Four people lift a mower out of a field robot, two on each side. Each needs a grip.

- The mower weighs 72 kg. If the lift goes crooked, two grips may carry it all for a moment, 350 N each.
- The grip is welded on top of a steel tube 30 wide, along the tube.
- A hand must fit between grip and tube, with four fingers side by side.
- It stays on the mower in rain and dust, and must not snag branches or cables.
- 40 a year.

A hoop of 8 mm round bar is enough for this. S235 bends cold and welds straight to the tube.

The legs stand 90 mm apart, which leaves 82 between them for four bare fingers; a large or gloved hand will find it tight. The grip's centre is 48 mm up, so there are 44 mm under it for the hand.

In the crooked lift, 350 N in the middle of a 90 mm span gives at most 350 × 0.09 / 4 = 7.9 N·m. An 8 mm bar has a section modulus of 50 mm³, so that is 157 MPa, still under yield, and the stiff corners bring it lower.

Both corners are bent to a radius of 20 on the centreline. That leaves 50 mm of straight grip, and a rounded hoop that branches slide over. The bar's ends are cut square and stand on the tube, and it is powder coated with the frame.

The part in build123d (millimetres):

```python
"""Handle."""

from build123d import *

HANDLE_D = 8
HANDLE_SPAN = 90
HANDLE_H = 48
HANDLE_R = 20
HANDLE_PATH = ((-HANDLE_SPAN / 2, 0, 0), (-HANDLE_SPAN / 2, 0, HANDLE_H), (HANDLE_SPAN / 2, 0, HANDLE_H), (HANDLE_SPAN / 2, 0, 0))

with BuildPart() as handle:
    with BuildLine():
        FilletPolyline(*HANDLE_PATH, radius=HANDLE_R)
    with BuildSketch(Plane(HANDLE_PATH[0])):
        Circle(HANDLE_D / 2)
    sweep()

result = handle.part
```
